The base of a clinic treadmill has two parallel steel beams, each 120 mm high with 6 mm walls and 12 mm corner radii, their inner faces 816 mm apart. One member has to join them near their front ends and hold them parallel, staying within the beams' height, which runs from 66 to 186 mm above the floor. If a front levelling foot loses contact, the member must carry that corner's 1 kN, which acts 75 mm beyond the near beam's inner face, as a cantilever from the other beam. The machine stands indoors and is wiped with disinfectant; 40 members are needed a year.

The lifted foot is the governing case: 1,000 N × (816 + 75) mm = 891 N·m at the far beam. A 60 × 60 × 6 mm square tube with rounded corners has a section modulus of about 19,600 mm³, so it sees 45 MPa, well inside S235. Being closed, it also resists the twist that an uneven floor puts into the frame, which a flat bar or channel would do poorly.

The tube is sawn square to 816 mm and butts against the flat sides of the beams. At 60 mm high it fits on the 96 mm flat between their corner radii, so the weld can run all round. Its 6 mm wall equals the beams', and both take the same weld heat. It needs no holes. Coating follows welding, so the joints are covered too.

The model, in FreeCAD:

```python
"""Cross tube, drawn about its own middle, which stands 117 mm above the floor; y runs from beam to beam."""

import FreeCAD as App
import Part
from FreeCAD import Vector

BEAM = (150, 120, 6, 12)
BEAM_Y = 483
BEAM_IN = BEAM_Y - BEAM[0] / 2
CROSS_TUBE = (60, 60, 6, 9)


def centred(width, height, radius, start, end):
    """Bar along y with rounded long edges, width along z and height along x."""
    bar = Part.makeBox(height, end - start, width, Vector(-height / 2, start, -width / 2))
    if radius <= 0:
        return bar
    long_edges = [e for e in bar.Edges if e.BoundBox.YLength > (end - start) / 2]
    return bar.makeFillet(radius, long_edges)


def box_tube(section, start, end):
    width, height, wall, radius = section
    outer = centred(width, height, radius, start, end)
    inner = centred(width - 2 * wall, height - 2 * wall, max(radius - wall, 0), start, end)
    return outer.cut(inner)


def make_cross_tube():
    return box_tube(CROSS_TUBE, -BEAM_IN, BEAM_IN)


result = make_cross_tube()
Part.show(result)
```
